- Closes a small fibre-optic plug from below and holds its contents in place. It goes in once, by hand or machine.
- Datum: the shell's front face on the plug's axis; x back, z up.
- Opening at z = -2.8: 10.6 mm wide from x = 1.2 to 12.5, then narrowing to 7.3 at x = 15.0. Inner walls of the shell end at z = -1.9.
- Side walls lean in by 1°. Each has holes 0.9 long and 0.7 high, centred at x = 2.1 and 11.7, z = 1.2, where the wall's inner face is at y = ±5.23.
- Two connector necks, 2.4 wide, at y = ±3.125, x = 0 to 4.0, have their undersides at z = -1.6 and need support there. The notches below them are 2.5 wide at the opening.
- A cable post's square head, 3.4 mm, has its front face at x = 13.1 and must not slide forward.
- Side pulls of 15 N on the cable; indoor air; V-0.
- 600,000 a year.

A snap-in lid needs no screws, for which this plug has no room. I mould it in V-0 nylon with a straight pull: the barbs overhang the plate's edge, so nothing lies under them and no slides are needed.

The plate is 0.9 mm thick and comes up to the shell's inner walls. Four arms rise from it, with 2.8 mm between plate and catch so that they can bend. They taper from 0.55 to 0.35 mm, which spreads the strain. Each 0.4 mm barb reaches about 0.34 mm into its hole, with 0.05 mm of play below.

Two tongues fill the notches and end 0.02 mm under the necks when the plate is pushed home. The play at the barbs lets the plate sink by 0.05 mm, so the necks can drop by 0.07 mm in all. A lug stands 0.1 mm in front of the post's head and overlaps it by 0.7 mm in height, which keeps the post from being pushed in.

The model, in CadQuery:

```python
"""Base."""

from math import hypot, radians, tan
import cadquery as cq

PITCH = 6.25
DRAFT, CORE_DRAFT = 1, 0.6
PLAY, SNAP_PLAY = 0.1, 0.05  # beside a moulding, and past a catch
FIT = 0.02  # a side, in the seats that keep the two connectors straight
BODY_L = 12.1
FLANGE_X = BODY_L + PLAY
FLANGE_L = 1.9
NECK_W = 2.4
NECK_H = 3.2
NECK_L = 4.0
HOUSING_X = FLANGE_X + FLANGE_L
HOUSING_L, HOUSING_W, HOUSING_H = 16.4, 12, 5.6
CORNER_X = 12.7
REAR_W = 7.2
HOLES_X = (2.1, 11.7)
HOLE_Z = 1.2
HOLE_H = 0.7
WALL = 0.7
FLOOR = 0.9
FRONT_WALL = 1.2
REAR_WALL = 1.4
BOSS_X = 14
ARM_W, ARM_ROOT, ARM_TIP, HOOK_W, HOOK_BARB, HOOK_H = 1.4, 0.55, 0.35, 0.8, 0.4, 0.5
LUG_L, LUG_W, LUG_H = 0.7, 2, 0.9
HEAD_L = 0.9
POST_X = HOUSING_X + BOSS_X - HEAD_L
UNDERSIDE = cq.Workplane("XY", origin=(0, 0, -HOUSING_H / 2))


def across(x):
    """The plane across the axis at x."""
    return cq.Workplane("YZ", origin=(x, 0, 0))


def housing_plan(side=0, front=0, rear=0):
    """The housing's outline from above, drawn in by so much at its sides and ends."""
    slope = (HOUSING_W - REAR_W) / 2 / (HOUSING_L - CORNER_X)
    corner = CORNER_X - side * (hypot(1, slope) - 1) / slope
    wide, end = HOUSING_W / 2 - side, HOUSING_L - rear
    narrow = wide - (end - corner) * slope
    return (front, -wide), (corner, -wide), (end, -narrow), (end, narrow), (corner, wide), (front, wide)


# Closes the housing from below
top, inset, floor = HOUSING_H / 2, WALL + 1.5 * PLAY, FLOOR - HOUSING_H / 2
side, catch = HOUSING_W / 2 - inset, HOLE_Z - HOLE_H / 2 + SNAP_PLAY
rim, tip = side + (catch - floor) * tan(radians(CORE_DRAFT)), catch + HOOK_H
base = UNDERSIDE.polyline(housing_plan(inset, FRONT_WALL + PLAY, REAR_WALL + PLAY)).close().extrude(FLOOR)

# Tongues fill the notches under the rear caps' necks
tongue_h = top - NECK_H / 2 - FIT
tongues = (
    across(0)
    .pushPoints([(-PITCH / 2, tongue_h / 2 - top), (PITCH / 2, tongue_h / 2 - top)])
    .rect(NECK_W, tongue_h)
    .extrude(NECK_L - PLAY)
)
base = base.union(tongues)

# A lug keeps the crimp post from being pushed in
lug = (
    cq.Workplane("XY", origin=(POST_X - HOUSING_X - PLAY - LUG_L / 2, 0, floor))
    .rect(LUG_L, LUG_W)
    .extrude(LUG_H, taper=DRAFT)
)
base = base.union(lug)

# Four springy arms, each with a barb
for x in HOLES_X:
    arm = (
        across(x - ARM_W / 2)
        .polyline([(side - ARM_ROOT, floor), (side, floor), (rim, catch), (rim, tip), (rim - ARM_TIP, tip)])
        .close()
        .extrude(ARM_W)
    )
    barb = (
        across(x - HOOK_W / 2)
        .polyline([(rim, catch), (rim + HOOK_BARB, catch), (rim + HOOK_BARB, catch + PLAY), (rim, tip)])
        .close()
        .extrude(HOOK_W)
    )
    arm = arm.union(barb)
    base = base.union(arm).union(arm.mirror("XZ"))

result = base
```
